- Takes the drive from a motor's pinion up to the propeller of a toy quadcopter.
- Datum: rotor axis, z up from the frame's seam, mm.
- Pinion: 11 teeth, module 0.3, 20 degrees, profile shift +0.3, 11.1 mm away, between z = 0.4 and 4.3. Wanted: 52,000 rpm down to about 9,000. Backlash is 0.08 mm, half from each gear.
- Shaft: 2 mm steel, its top at z = 8, knurled over the last 6 mm.
- Below: a bronze bush, 4 across, top at z = 0.3. The wheel rests on it at standstill.
- Passes a 5.8 mm hole in a cap between z = 5.6 and 6.6.
- Propeller: seats at z = 19.8 on a socket with flats 3.4 apart and a 4.3 mm round; held by a 1.4 mm tapping screw whose tip reaches z = 16.1.
- Torque 5 mN m in use, 7.8 blocked; lift 0.45 N.
- 400,000 a year.

The speeds ask for about 5.7 to 1, and 74 teeth fit the centre distance, so the wheel has 63. I mould wheel and propeller drive as one piece in acetal, which runs dry against the pinion and the bush and saves a joint.

The teeth are 1.8 mm wide. Behind them is a rim of about 1 mm on six spokes, because a solid disc would only add weight. A 3.6 mm boss under the hub rests on the bush, so the spokes don't rub.

The hub tapers from 4.9 mm to 4.2 mm just below its top, where a chamfer leads the propeller on, and passes the cap with more than 0.5 mm all round. Two flats, 3.3 mm apart over the top 3.4 mm, turn the propeller. Blocked, they carry 7.8 mN m over a 2.7 mm chord, roughly 3 N.

The 1.93 mm bore presses on the knurl and ends on a shoulder at z = 8, which sets the height. Above it the hub is cored, so the wall stays even up to the 1.1 mm pilot for the screw.

The part in FreeCAD (millimetres):

```python
"""Main gear."""

import math
import FreeCAD as App
import Part
from FreeCAD import Vector

DRAFT = math.tan(math.radians(1))
LEAD_IN = 0.3  # chamfer at the hub's tip
PILOT_D = 1.1
PILOT_DEPTH = 4.7
MODULE = 0.3
GEAR_TEETH = 63
SHIFT = 0.3
BACKLASH = 0.08
GEAR_Z, GEAR_FACE, GEAR_HUB_D, GEAR_RIM_R, GEAR_SPOKES = 0.7, 1.8, 4.6, 7.9, 6
SHAFT_D = 2
SHAFT_TOP = 8
BUSH_D = 4
BUSH_PROUD = 0.1
CARRIER_TOP = 0.2
FLATS, FLATS_FROM, FLATS_TOP = 3.3, 16.4, 19.8


def oblong(x0, x1, y0, y1, z):
    return Part.makePolygon([Vector(x0, y0, z), Vector(x1, y0, z), Vector(x1, y1, z), Vector(x0, y1, z), Vector(x0, y0, z)])


def pin(d, z0, z1):
    return Part.makeCylinder(d / 2, z1 - z0, Vector(0, 0, z0))


def boss(d, tip, root):
    """A post that is d across at its tip and grows by its draft toward its root."""
    return Part.makeCone(d / 2, d / 2 + DRAFT * abs(root - tip), abs(root - tip), Vector(0, 0, tip), Vector(0, 0, root - tip))


def peg(d, tip, root):
    """A post with a lead-in at its tip."""
    neck = tip + math.copysign(LEAD_IN, root - tip)
    lead_in = Part.makeCone(d / 2 - LEAD_IN, d / 2, LEAD_IN, Vector(0, 0, tip), Vector(0, 0, root - tip))
    return lead_in.fuse(boss(d, neck, root))


def toothed(teeth, shift):
    """Outline of a 20 degree involute spur gear with a tooth on +x; each gear of the pair gives half of the backlash."""
    pitch, pressure = MODULE * teeth / 2, math.radians(20)
    base, tip, root = pitch * math.cos(pressure), pitch + MODULE * (0.95 + shift), pitch - MODULE * (1.3 - shift)
    involute = lambda a: math.tan(a) - a
    half = (math.pi * MODULE / 2 + 2 * shift * MODULE * math.tan(pressure) - BACKLASH / 2) / (2 * pitch) + involute(pressure)
    # The root circle lies outside the base circle, so the flanks start at the root
    flank = [(r, half - involute(math.acos(base / r))) for r in (root, (2 * root + tip) / 3, tip)]
    edges = []
    for k in range(teeth):
        turn = 2 * math.pi * k / teeth
        at = lambda r, a: Vector(r * math.cos(a + turn), r * math.sin(a + turn), 0)
        rise = [at(r, -a) for r, a in flank]
        fall = [at(r, a) for r, a in reversed(flank)]
        edges += [
            Part.Arc(*rise).toShape(),
            Part.LineSegment(rise[-1], fall[0]).toShape(),
            Part.Arc(*fall).toShape(),
            Part.LineSegment(fall[-1], at(root, 2 * math.pi / teeth - flank[0][1])).toShape(),
        ]
    return Part.Face(Part.Wire(edges))


thrust = CARRIER_TOP + BUSH_PROUD + 0.02

rim = toothed(GEAR_TEETH, -SHIFT).extrude(Vector(0, 0, GEAR_FACE)).translated(Vector(0, 0, GEAR_Z))
rim = rim.cut(pin(2 * GEAR_RIM_R, GEAR_Z - 1, GEAR_Z + GEAR_FACE + 1))

spoke_length = GEAR_RIM_R - 1.4
spoke = Part.makeBox(spoke_length, 1.3, 1.3, Vector(GEAR_RIM_R / 2 + 1 - spoke_length / 2, -1.3 / 2, GEAR_Z))
spokes = [spoke.rotated(Vector(0, 0, 0), Vector(0, 0, 1), 360 * k / GEAR_SPOKES) for k in range(GEAR_SPOKES)]

hub = peg(GEAR_HUB_D - 0.4, FLATS_TOP, GEAR_Z).fuse(pin(BUSH_D - 0.4, thrust, GEAR_Z))
gear = hub.multiFuse(spokes + [rim]).removeSplitter()

for side in (1, -1):
    low = oblong(-4, 4, side * FLATS / 2, side * 4, FLATS_FROM)
    high = oblong(-4.04, 4.04, side * (FLATS / 2 - 0.04), side * 4.04, FLATS_TOP + 1)
    gear = gear.cut(Part.makeLoft([low, high], True, True))

# The shaft's bore ends on a shoulder; above it the hub is cored up to the screw's pilot
cored = FLATS_TOP - PILOT_DEPTH
gear = gear.cut(pin(SHAFT_D - 0.07, 0, SHAFT_TOP))
gear = gear.cut(boss(PILOT_D + 0.05, cored, SHAFT_TOP))
gear = gear.cut(pin(PILOT_D, cored, FLATS_TOP))
gear = gear.removeSplitter()

mouth = [
    e for e in gear.Edges
    if isinstance(e.Curve, Part.Circle) and abs(e.CenterOfMass.z - thrust) < 1e-3 and e.Curve.Radius < SHAFT_D / 2
]
result = gear.makeChamfer(0.25, mouth)
Part.show(result)
```
